A cable chain hangs beside a robot's lifting ram, and its fixed end needs a holder on the ram's housing.

- Datum: the ram's axis, x to the right, y to the rear. Heights count from the bridge's top.
- The housing's side is a flat plate at x = 103, with M6 threads at y = 70, heights 41 and 179.
- A window in that plate ends at y = 25. Another plate stands across behind it at y = 88.
- The chain is 66 mm wide, centred on x = 157, with its rear face at y = 46. Two M5 screws, 20 mm apart, hold its end at height 229. The end piece reaches up to 249, and the links hang down from 194.
- Load: about 30 N, with the jerks of a ram at 0.67 m/s.
- Two on each robot, 60 a year.

Housing and chain face different ways, so the simplest holder is an angle. It is 4 mm S235 sheet, cut by laser and bent once.

One leg lies on the housing, from y = 46 to 86. It takes both M6 screws, stays 21 mm clear of the window, and stops 2 mm before the plate behind.

The other leg stands out 87 mm, level with the chain's outer edge, and carries its two M5 screws.

The piece is 240 mm tall, from height 15 to 255. That covers both housing screws and the whole end of the chain. The first links below the end also hang against a flat face, so they can't swing to the rear. With 30 N at 54 mm from the housing the bending is slight.

The part in CadQuery (millimetres):

```python
"""Chain anchor. x counts from the housing's side (x = 103 in the brief), y down from the bridge's top, z to the rear from the chain's rear face (y = 46 in the brief)."""

import cadquery as cq

CLEARANCE = {5: 5.5, 6: 6.6}
SIZE_20_HEIGHT, SIZE_20_SEAT_HEIGHT = 30, 8
DECK = 20  # thickness of the plate that stands across behind
SLIDE_Z = SIZE_20_SEAT_HEIGHT + SIZE_20_HEIGHT
SLIDE_FRONT = -125
HOUSING_Z = 110
WALL = 15
RAM_WIDTH = 100
HOUSING_HALF = RAM_WIDTH / 2 + SLIDE_Z  # from the ram's axis to the inside of the housing's side, and to the plate behind
RAM_Y = SLIDE_FRONT - DECK - HOUSING_HALF
Z_BLOCK_PITCH = 138
LINK_CHEEK = 4
Z_CHAIN_WIDTH, Z_CHAIN_HEIGHT, Z_CHAIN_END_SCREWS = 50, 36, 20
END_SCREW = 35
SHEET, SHEET_BEND = 4, 4
Z_CHAIN_X = 157
Z_CHAIN_Y = -205
Z_CHAIN_TOP = 194
ANCHOR_SCREW_Y, ANCHOR_LEG, ANCHOR_HEIGHT = 70, 40, (15, 255)


def pair(pitch, middle=0):
    return (middle - pitch / 2, middle + pitch / 2)


ANCHOR_FACE = Z_CHAIN_Y + Z_CHAIN_HEIGHT / 2
ANCHOR_CHAIN = Z_CHAIN_X - HOUSING_HALF - WALL
ANCHOR_REACH = ANCHOR_CHAIN + Z_CHAIN_WIDTH / 2 + 2 * LINK_CHEEK
ANCHOR_SECTION = [
    (0, 0),
    (ANCHOR_REACH, 0),
    (ANCHOR_REACH, SHEET),
    (SHEET, SHEET),
    (SHEET, ANCHOR_LEG),
    (0, ANCHOR_LEG),
]

# bent strip
piece = (
    cq.Workplane("XZ", origin=(0, -ANCHOR_HEIGHT[0], 0))
    .polyline(ANCHOR_SECTION)
    .close()
    .extrude(ANCHOR_HEIGHT[1] - ANCHOR_HEIGHT[0])
    .edges("<X and <Z")
    .fillet(SHEET_BEND + SHEET)
    .edges(cq.selectors.NearestToPointSelector((SHEET, -sum(ANCHOR_HEIGHT) / 2, SHEET)))
    .fillet(SHEET_BEND)
)

# side plate
piece = (
    piece.copyWorkplane(cq.Workplane("YZ", origin=(SHEET, 0, 0)))
    .pushPoints([(-z, RAM_Y + ANCHOR_SCREW_Y - ANCHOR_FACE) for z in pair(Z_BLOCK_PITCH, HOUSING_Z)])
    .hole(CLEARANCE[6], SHEET)
)

# chain
piece = (
    piece.copyWorkplane(cq.Workplane("XY", origin=(0, 0, SHEET)))
    .pushPoints([(x, -Z_CHAIN_TOP - END_SCREW) for x in pair(Z_CHAIN_END_SCREWS, ANCHOR_CHAIN)])
    .hole(CLEARANCE[5], SHEET)
)

result = piece
```
